We need the arm that swings a shearing blade through small trees. It is welded to a 60 mm hub tube, the zero point here; the plan view is with the arm open.

The replaceable blade, 12 mm thick, lies on the arm's upper face. Its edge runs from (-147, 32) to (-358, 69), and it reaches back to y 179. Shut, it closes 3 mm over a fixed counter edge that stands 153 to 303 mm from the pin, with its top 0.5 mm below the blade.

A cylinder with a 60 mm long eye acts on a 30 mm pin at 85 mm from the hub's axis, at (78, 35), just above the arm. A second lug above the eye takes half its 96 kN. The turning moment peaks at 8.2 kNm in mid-swing. A floor plate lies 25 mm below the arm's upper face. 120 a year, outdoors.

One flat piece can be lever, hub flange and blade seat, so the arm is laser-cut from 20 mm S355. That leaves 5 mm over the floor plate.

The counter edge reaches almost up to the blade's underside, at the arm's own height. So the arm's front edge stays more than 40 mm behind the cutting edge there, and only the blade passes over it.

Near the hub the arm is about 84 mm wide. The full 8.2 kNm would give 8,200,000 / 23,520 = 349 MPa, over the 345 MPa at which S355 of this thickness yields. But this section lies about 105 mm out from the pin, measured along the blade, and carries less. With the whole cut at the edge's tip, 365 mm out, it takes 8.2 x 260 / 365 = 5.84 kNm, which gives 248 MPa. At the cylinder pin, 48 kN presses with 80 MPa, and a 34 mm radius leaves 19 mm of metal round the hole.

Three tapped M12 holes along the outer part hold the blade, so it comes off from above with a hexagon key. The cylinder hole is reamed in line with the second lug after welding.

CAD program (CadQuery, mm):

```python
"""Guillotine arm."""

import math
import cadquery as cq

GAP = 0.15  # fit-up of a welded joint
LUG_T = 20
HEAVY_PIN = 30
HUB_D = 60
EAR_RING = 42
HEAVY_END = 30
GUILLOTINE = [(-40, -6), (-172, 110, 40), (-328, 136, 12), (-348, 178, 12), (-324, 198, 12), (-180, 200, 50), (-50, 118, 80), (80, 64)]
GUILLOTINE_SCREWS = [(-296, 156), (-242, 152), (-188, 140)]
GUILLOTINE_LEVER = 85
GUILLOTINE_LEVER_ANGLE = 24


def polar(radius, angle, about=(0, 0)):
    return about[0] + radius * math.cos(math.radians(angle)), about[1] + radius * math.sin(math.radians(angle))


def outline(corners, thickness):
    """A plate through corners, each rounded by its radius."""
    plate = cq.Workplane("XY").polyline([p[:2] for p in corners]).close().extrude(thickness)
    for x, y, *radius in corners:
        if radius:
            corner = cq.selectors.NearestToPointSelector((x, y, thickness / 2))
            plate = plate.edges("|Z").edges(corner).fillet(radius[0])
    return plate


eye = polar(GUILLOTINE_LEVER, GUILLOTINE_LEVER_ANGLE)
end = HEAVY_END + 4
spread = math.degrees(math.acos((EAR_RING - end) / GUILLOTINE_LEVER))
low, high = GUILLOTINE_LEVER_ANGLE - spread, GUILLOTINE_LEVER_ANGLE + spread

lever = (
    cq.Workplane("XY")
    .moveTo(*polar(EAR_RING, high))
    .threePointArc(polar(EAR_RING, GUILLOTINE_LEVER_ANGLE + 180), polar(EAR_RING, low))
    .lineTo(*polar(end, low, eye))
    .threePointArc(polar(end, GUILLOTINE_LEVER_ANGLE, eye), polar(end, high, eye))
    .close()
    .extrude(LUG_T)
)

arm = (
    outline(GUILLOTINE, LUG_T)
    .union(lever)
    .faces(">Z")
    .workplane(origin=(0, 0, 0))
    .pushPoints([(0, 0)])
    .hole(HUB_D + 2 * GAP)
    .pushPoints([eye])
    .hole(HEAVY_PIN)
    .pushPoints(GUILLOTINE_SCREWS)
    .hole(12)
)

result = arm
```
